- Closes a 66 g toy quadcopter from above: covers its board and tops four ring guards, lit from inside.
- Datum: craft's centre at the seam; x to the nose, y left, mm.
- Lower body: rings 63 across at (±38.5, ±38.5); web to x ±50, y ±16. Duct walls, radius 26.5 to 27.35, rise 3; each has a 2.3 wide notch facing the centre, to be shut over leads lying below −2.5. Light strips stand round these walls, to radius 27.65 and height 3; their LEDs and ribs, clear of the screws, reach radius 28.7.
- Screws 1.2 × 4 from below, heads at −1.8, under shoulders at −1: 29.2 from each ring's centre, at 90°, 180° and 270° from its inward diagonal; also (±11.5, ±18.5).
- Locating hole 2.36 at (44, 4.5); slot 1.56 wide at (−44, −4.5); both 2.8 deep.
- Left waist: switch knob sweeps x ±2, height 0.35 to 1.85.
- Wiring reaches height 5.3; blades sweep radius 25.
- Mark the front left and rear right rotors as clockwise.
- Upside-down drop from 1.5 m: 1 J.
- 100,000 a year.

Light has to pass through the rings and a crash must not crack them, so the shell is translucent polypropylene. It is injection moulded, 0.8 mm thick in the deck and 1.0 in the canopy, or 0.75 where the canopy's side panels and brow facets are sunk and 1.3 where its top panel is raised.

The canopy is a narrow hull between the blade circles. Its windows, vents and tail slits are cut straight down through the sloping flanks, so the mould needs no slide. The switch's notch opens at the rim for the same reason.

Screw bosses reach 1 mm below the seam. A 4 mm screw whose head sits at −1.8 therefore reaches 3.2 mm into them, in a 0.98 mm pilot. Two pins of 2.2 and 1.4 mm fit the hole and the slot; turned round, the thick pin stands on the slot and the shell won't close.

The ring's own duct wall ends 3.1 mm above the seam, which leaves 0.1 mm over the top of the lower body's; the screw bosses stand 0.6 mm outside that wall. A tapered tongue, 2.05 mm wide at its root, drops into each notch and ends at −2.2, above the leads. A small pip on the deck marks each clockwise rotor.

CAD program (build123d, mm):

```python
"""Upper shell. z = 0 is the floor that the craft stands on; the seam, the brief's datum, lies at z = 36."""

import math
from bisect import bisect
from functools import cache
from build123d import *

MOTOR_XY = 38.5                      # the rotors stand on a square
CORNERS = (45, 135, 225, 315)        # front left, rear left, rear right, front right
SEAM_Z = 36                          # where the two shells meet
WALL = 0.8
DRAFT = 1
RING_R, DUCT_R = 31.5, 26.5
DECK_HALF, DECK_ROUND = 4.5, 4.3     # height of each half, radius of its edge
DUCT_LAND, DUCT_LIP = (1.1, 2), 0.8  # the duct's upright throat, from and to so far from the seam; its rounded lip
DUCT_JOINT_Z, DUCT_JOINT_GAP = 39, 0.1      # the lower shell's duct wall rises to here, as the light strip's seat
WAIST_Y, DECK_END_X = 16, 50
DECK_Z = SEAM_Z + DECK_HALF
CANOPY_Z, CANOPY_WALL = 37, 1.0
HULL = [(-47, 7, 40), (-40, 9, 42.7), (-33, 10.6, 44.9), (-26, 11.7, 46.7), (-19, 12.6, 48.1), (-12, 13.1, 49.1),
        (-5, 13.3, 49.7), (2, 13.3, 49.8), (9, 13.1, 49.4), (15, 12.8, 48.5), (21, 12.3, 47.6), (26, 11.8, 47.6)]
NOSE = [HULL[-1], (33, 10.8, 45.2), (40, 9.4, 42.6), (47, 7.4, 39.8)]
VALLEY_R, VALLEY_FROM, VALLEY_TO = 4, (14, 49.4), (52, 38.4)          # the hollow between the brows
TOP_PANEL, TOP_PANEL_RISE = (-18, 20, 4.2), 0.3                        # from x, to x, half width
TOP_SEAM_W = 0.9                                                       # the seam round the top panel's front disc
BROW_FACET = [(33.5, 3.4), (39.5, 3.2), (39, 5.4), (33.8, 5.6)]        # sunk in each brow, as (x, y)
MARK_U = 31
MARK_D = 1
MARK_H = 0.25
SIDE_PANEL_TOP = [(-24.6, 44.9), (-12.4, 47.1), (-0.5, 48.2), (10.7, 46.9), (16.4, 45)]
SIDE_PANEL_FOOT = [(16.4, 45), (11.6, 44.6), (-0.3, 44.8), (-12.2, 44.4), (-23.4, 44.1)]
SIDE_PANEL_DEPTH = 0.25
VENT, VENT_PITCH, VENTS = [(-4.3, 47.6), (-2.7, 45.9), (-1.5, 45.9), (-3.1, 47.6)], 3, 3
NOSE_WINDOW = [(25.5, 43.4), (26.4, 41.5), (36, 41.7), (33.3, 43.4)]
TAIL_SLIT = [(-38.8, 42.2), (-38.4, 41.7), (-34.3, 43), (-34.8, 43.5)]
TONGUE_W, TONGUE_Z = 2.05, 33.8                               # the upper shell's tongue that shuts the duct wall over the leads
SCREW_L = 4
PILOT_D = 0.98
SCREW_Z = 34.2                                              # where the shell screws' heads bear; they grip 3.2
RING_SCREW_R, RING_SCREW_ANGLES = 29.2, (90, 180, 270)
BODY_SCREW = (11.5, 18.5)
BOSS_D, SHOULDER_Z = 2.5, 35                                # the upper shell's bosses reach down to the lower's shoulders
PINS, PIN_D, PIN_L = [(44, 4.5), (-44, -4.5)], (2.2, 1.4), 2      # turned round, the thick pin stands on the thin one's slot
BOARD_T = 0.8
BOARD_Z = 34.3
BOARD_TOP_Z = BOARD_Z + BOARD_T
SWITCH_TRAVEL = 2
SWITCH_BODY = (8.6, 4.4, 4)
SWITCH_KNOB = (2, 5, 1.5)


def corner(angle):
    """The frame of one rotor: on the floor under its axis, x along the arm toward the body."""
    return Rot(0, 0, angle) * Pos(MOTOR_XY * math.sqrt(2), 0) * Rot(0, 0, 180)


def four(x, y):
    """A point and its mirror images, in the order of CORNERS."""
    return [(x, y), (-x, y), (-x, -y), (x, -y)]


def across_x(x):
    return Plane.YZ.offset(x)


def turned(*outline):
    """A round part from its half section (radius, z)."""
    with BuildPart() as part:
        with BuildSketch(Plane.XZ):
            Polygon(*outline, align=None)
        revolve(axis=Axis.Z)
    return part.part


ROTORS = [corner(a) for a in CORNERS]
RING_SCREWS = [c * Rot(0, 0, a) * Pos(RING_SCREW_R, 0) for c in ROTORS for a in RING_SCREW_ANGLES]
BODY_SCREWS = [Pos(x, y) for x, y in four(*BODY_SCREW)]
CLOCKWISE = ROTORS[0::2]


def deck_outline(inset):
    """Four rings joined by hollow arcs: two at the waist, one at the nose and one at the tail."""
    def blend(reach):
        """The point where an arc that passes at reach from the middle touches its ring, as (along, aside)."""
        radius = ((reach - MOTOR_XY) ** 2 + MOTOR_XY ** 2 - RING_R ** 2) / (2 * (RING_R + MOTOR_XY - reach))
        share = (RING_R - inset) / (RING_R + radius)
        return MOTOR_XY + (reach + radius - MOTOR_XY) * share, MOTOR_XY * (1 - share)

    (end_x, end_y), (waist_y, waist_x) = blend(DECK_END_X), blend(WAIST_Y)
    far = MOTOR_XY + (RING_R - inset) / math.sqrt(2)
    with BuildSketch() as outline:
        with BuildLine():
            for sx, sy in four(1, 1):
                ThreePointArc((sx * end_x, sy * end_y), (sx * far, sy * far), (sx * waist_x, sy * waist_y))
            for s in (1, -1):
                ThreePointArc((s * end_x, end_y), (s * (DECK_END_X - inset), 0), (s * end_x, -end_y))
                ThreePointArc((waist_x, s * waist_y), (0, s * (WAIST_Y - inset)), (-waist_x, s * waist_y))
        make_face()
    return outline.sketch


@cache
def deck(side, inset=0):
    """The upper (1) or lower (-1) half of the deck as a solid; with an inset, the room inside it."""
    lip_z = DECK_HALF - DUCT_LIP
    with BuildPart() as duct:
        with BuildSketch(Plane.XZ):
            with BuildLine():
                r, p = DUCT_R + inset, lambda a, h: (a, SEAM_Z + side * h)
                if inset:
                    Polyline(p(0, -1), p(r + 0.05, -1), p(r + 0.05, 0), p(r + 0.17, DECK_HALF), p(0, DECK_HALF), close=True)
                else:
                    Polyline(p(r + 0.65, DECK_HALF + 0.1), p(0, DECK_HALF + 0.1), p(0, -1), p(r + 0.03, -1), p(r + 0.03, 0),
                             *(p(r, h) for h in DUCT_LAND), p(r + 0.04, lip_z))
                    TangentArc(p(r + 0.04, lip_z), p(r + 0.65, DECK_HALF + 0.1), tangent=(0.03, side))
            make_face()
        revolve(axis=Axis.Z)
    with BuildPart() as half:
        extrude(Pos(0, 0, SEAM_Z) * deck_outline(inset), amount=DECK_HALF - inset, dir=(0, 0, side))
        fillet(half.edges().group_by(Axis.Z)[-1 if side > 0 else 0], DECK_ROUND - inset)
        with Locations(*ROTORS):
            add(duct.part, mode=Mode.SUBTRACT)
    return half.part


@cache
def canopy_loft(nose, inset):
    with BuildPart() as hull:
        for x, half, crown in NOSE if nose else HULL:
            with BuildSketch(across_x(x)):
                with BuildLine():
                    arc = EllipticalCenterArc((0, CANOPY_Z), half - inset, crown - CANOPY_Z - inset, start_angle=0, arc_size=180)
                    Line(arc @ 1, arc @ 0)
                make_face()
        loft()
    return hull.part


def on_flank(points, side):
    """Points of the side view, (x, z), as (x, y) on the canopy's left (1) or right (-1) flank."""
    rows, plan = HULL + NOSE[1:], []
    for x, z in points:
        k = bisect([row[0] for row in rows], x)
        share = (x - rows[k - 1][0]) / (rows[k][0] - rows[k - 1][0])
        _, half, crown = (a + (b - a) * share for a, b in zip(rows[k - 1], rows[k]))
        plan.append((x, side * half * math.sqrt(1 - ((z - CANOPY_Z) / (crown - CANOPY_Z)) ** 2)))
    return plan


def valley(inset):
    start, end = (Vector(x, 0, z) for x, z in (VALLEY_FROM, VALLEY_TO))
    axis = Plane(start, x_dir=(0, 1, 0), z_dir=end - start)
    with BuildPart() as hollow:
        with BuildSketch(axis.offset(-8)):
            with Locations((0, VALLEY_R)):
                Circle(VALLEY_R + inset)
        extrude(amount=(end - start).length + 12)
    return hollow.part


def pip():
    """The mark of the clockwise hand; it stands on z = 0 and is rooted below it."""
    return turned((0, -0.35), (MARK_D / 2, -0.35), (MARK_D / 2, 0), (MARK_D / 2 - 0.15, MARK_H), (0, MARK_H))


@cache
def upper_skin():
    """The upper shell as one solid: deck, canopy, raised top panel, sunk side panels and brow facets, the valley between the brows, and two pips."""
    with BuildPart() as top_panel:
        with BuildSketch(Plane.XY.offset(DECK_Z)):
            tail_x, nose_x, half = TOP_PANEL
            with Locations(((tail_x + nose_x) / 2, 0)):
                SlotOverall(nose_x - tail_x, 2 * half)
            with Locations((nose_x - half + 0.2, 0)):
                Circle(half + TOP_SEAM_W, mode=Mode.SUBTRACT)
            with Locations((nose_x - half, 0)):
                Circle(half - 0.1)
        extrude(amount=12)
        add(canopy_loft(False, -TOP_PANEL_RISE), mode=Mode.INTERSECT)
    with BuildPart() as side_panels:
        with BuildSketch(Plane.XY.offset(DECK_Z + 1)):
            for side in (1, -1):
                with BuildLine():
                    top, foot = Spline(on_flank(SIDE_PANEL_TOP, side)), Spline(on_flank(SIDE_PANEL_FOOT, side))
                    Line(foot @ 1, top @ 0)
                make_face()
        extrude(amount=10, dir=(0, 0, 1))
        add(canopy_loft(False, SIDE_PANEL_DEPTH), mode=Mode.SUBTRACT)
    with BuildPart() as facets:
        with BuildSketch(Plane.XY.offset(DECK_Z + 1)):
            Polygon(*BROW_FACET, align=None)
            mirror(about=Plane.XZ)
        extrude(amount=10, dir=(0, 0, 1))
        add(canopy_loft(True, SIDE_PANEL_DEPTH), mode=Mode.SUBTRACT)
    with BuildPart() as skin:
        add(canopy_loft(False, 0))
        add(side_panels.part, mode=Mode.SUBTRACT)
        add([top_panel.part, canopy_loft(True, 0), deck(1)])
        add([valley(0), facets.part], mode=Mode.SUBTRACT)
        with Locations(*(place * Pos(MARK_U, 0, DECK_Z) for place in CLOCKWISE)):
            add(pip())
    return skin.part


@cache
def upper_hollow():
    with BuildPart() as room:
        add([deck(1, WALL), canopy_loft(False, CANOPY_WALL), canopy_loft(True, CANOPY_WALL)])
        add(valley(CANOPY_WALL), mode=Mode.SUBTRACT)
    return room.part


@cache
def canopy_openings():
    """Nose windows, vents and tail slits, open from above so that the mould needs no slide."""
    vents = [[(x + k * VENT_PITCH, z) for x, z in VENT] for k in range(VENTS)]
    with BuildPart() as openings:
        with BuildSketch(Plane.XY.offset(DECK_Z - 0.4)):
            for outline in (NOSE_WINDOW, TAIL_SLIT, *vents):
                Polygon(*on_flank(outline, -1), align=None)
            mirror(about=Plane.XZ)
        extrude(amount=11, dir=(0, 0, 1))
    return openings.part


@cache
def upper_bosses():
    """What hangs under the upper shell: the screw bosses and the posts of the two locating pins."""
    with BuildPart() as bosses:
        with BuildSketch(Plane.XY.offset(SEAM_Z)):
            with Locations(*(place * Pos(1, 0) for place in RING_SCREWS)):
                SlotCenterToCenter(2, BOSS_D)
            with Locations(*BODY_SCREWS):
                Circle(BOSS_D / 2 + 0.15)
            for xy, d in zip(PINS, PIN_D):
                with Locations(xy):
                    Circle(d / 2 + 0.1)
        extrude(amount=DECK_HALF + 1, taper=-DRAFT)
    return bosses.part


def pilot_hole(end_z):
    """For a shell screw, with a lead-in."""
    r = PILOT_D / 2
    return turned((0, SHOULDER_Z), (r + 0.15, SHOULDER_Z), (r, SHOULDER_Z + 0.25), (r - 0.03, end_z - 0.35), (0.15, end_z), (0, end_z))


def duct_relief():
    """The upper shell's room for the lower's duct wall."""
    joint_z, clear_r = DUCT_JOINT_Z + DUCT_JOINT_GAP, DUCT_R + WALL + 0.2
    return turned((0, SEAM_Z), (clear_r, SEAM_Z), (clear_r, joint_z), (0, joint_z))


def lead_tongue():
    """The tongue that comes down into the duct wall's notch, over a motor's leads."""
    with BuildPart() as tongue:
        for z, less in ((TONGUE_Z, 1), (DUCT_JOINT_Z + 0.3, 0)):
            with BuildSketch(Plane.XY.offset(z)):
                with Locations((DUCT_R + WALL / 2 + 0.07, 0)):
                    Rectangle(WALL - 0.1 * less, TONGUE_W - 0.3 * less)
        loft(ruled=True)
    return tongue.part


def knob_notch():
    """In the upper shell's rim, for the switch."""
    with BuildPart() as notch:
        with BuildSketch(Plane.XY.offset(SEAM_Z)):
            with Locations((0, WAIST_Y - 0.5)):
                Rectangle(SWITCH_KNOB[0] + SWITCH_TRAVEL + 0.8, 4)
        extrude(amount=BOARD_TOP_Z + (SWITCH_BODY[2] + SWITCH_KNOB[2]) / 2 + 0.45 - SEAM_Z, taper=3)
    return notch.part


@cache
def upper_room():
    """The room under the upper shell as the core forms it."""
    in_ring, in_body = pilot_hole(SCREW_Z + SCREW_L + 0.6), pilot_hole(DECK_Z - WALL)
    with BuildPart() as room:
        add([upper_hollow(), knob_notch()])
        with Locations(*ROTORS):
            add(duct_relief())
            add(lead_tongue(), mode=Mode.SUBTRACT)
        add(upper_bosses(), mode=Mode.SUBTRACT)
        for places, hole in ((RING_SCREWS, in_ring), (BODY_SCREWS, in_body)):
            with Locations(*places):
                add(hole)
    return room.part


def under_seam():
    """What the upper shell reaches into the lower with: two locating pins, the ends of the screw bosses and the tongues over the leads."""
    with BuildPart() as pins:
        for (x, y), d in zip(PINS, PIN_D):
            with Locations((x, y, SEAM_Z)):
                Cylinder(d / 2, PIN_L, align=(Align.CENTER, Align.CENTER, Align.MAX))
        chamfer(pins.edges().group_by(Axis.Z)[0], 0.3)
        for places, r in ((RING_SCREWS, BOSS_D / 2), (BODY_SCREWS, BOSS_D / 2 + 0.15)):
            with Locations(*places):
                add(turned((0, SHOULDER_Z), (r - 0.2, SHOULDER_Z), (r - 0.02, SHOULDER_Z + 0.4), (r, SEAM_Z), (0, SEAM_Z)))
        with Locations(*ROTORS):
            add(lead_tongue())
    return pins.part


with BuildPart() as shell:
    add([upper_skin(), under_seam()])
    add(upper_room(), mode=Mode.SUBTRACT)
    add(canopy_openings(), mode=Mode.SUBTRACT)

result = shell.part
```
